The sill is the lower edge of a safety cabinet's working opening. Users rest their forearms on it for hours, room air flows in over it at 0.45 m/s, and the window shuts down onto it.

Depths count from the cabinet's back, heights from the shell's lower edge.
- Window: it slides parallel to a plane that passes 755 mm at height 0 and leans back 9°. Measured out from that plane, the seal's foot takes 4 to 20 mm and the rubber feet of the window guides 0 to 22 mm. Both stand square on the sill.
- Spill trough behind: front wall from 745.5 to 747 mm, its top at -3 mm. What drips inside the seal should run into it.
- End plates: inner faces 1,297 mm apart.

Allow for a forearm leaning with 150 N. The cabinet may be 900 mm deep at most. It is wiped daily with 70% ethanol. One per cabinet, 300 a year.

Seal and guides need a flat that stands square to the window, so the top face rises 9° toward the user. It runs from 745.5 to 785 mm, which carries the 22 mm guides with more than 6 mm to spare in front. The same slope lets drips behind the seal run back into the trough. The rear edge lies on the trough's front wall, where it is welded.

Three bends form the front. A bevel leads down to an 18 mm upright face at 798 mm, and a last flange turns back underneath. Forearms and incoming air thus meet blunt corners with 3 mm outside radii instead of one square edge, and the lower cut edge points away from the user.

The sill is 1.5 mm stainless steel 304, laser-cut, bent and powder-coated. Sleeves rub it, and stainless doesn't rust where the paint wears. Its length of 1,297 mm fits between the end plates. The 150 N is to be tested.

The model, in CadQuery:

```python
"""Sill."""

from itertools import pairwise
from math import radians, tan
import cadquery as cq

DEPTH = 798
WIDTH = 1303
SHEET = 1.5
INSIDE = WIDTH / 2 - SHEET
LEAN = 9
FRONT_X = 755
TROUGH_FRONT = 747
SILL = [(783, -44), (DEPTH, -30), (DEPTH, -10), *((x, (x - FRONT_X) * tan(radians(LEAN))) for x in (785, TROUGH_FRONT - SHEET))]


def strip(path, width, t=SHEET):
    """Makes sheet that is bent along a path, to an inside radius of one thickness. The metal lies left of the path."""
    face = [cq.Vector(*p) for p in path]
    left = [cq.Vector(a.y - b.y, b.x - a.x).normalized() for a, b in pairwise(face)]
    back = [p + (m + n) * (t / (1 + m.dot(n))) for p, m, n in zip(face, left[:1] + left, left + left[-1:])]
    radii = [2 * t if m.cross(n).z > 0 else t for m, n in pairwise(left)]
    points = [(p.x, p.y) for p in face + back[::-1]]
    sheet = cq.Workplane("XZ").polyline(points).close().extrude(width / 2, both=True)
    for corner, r in [*zip(face[1:], radii), *zip(back[1:], (3 * t - r for r in radii))]:
        bend = cq.selectors.NearestToPointSelector((corner.x, 0, corner.y))
        sheet = sheet.edges("|Y").edges(bend).fillet(r)
    return sheet


result = strip(SILL, 2 * (INSIDE - SHEET))
```
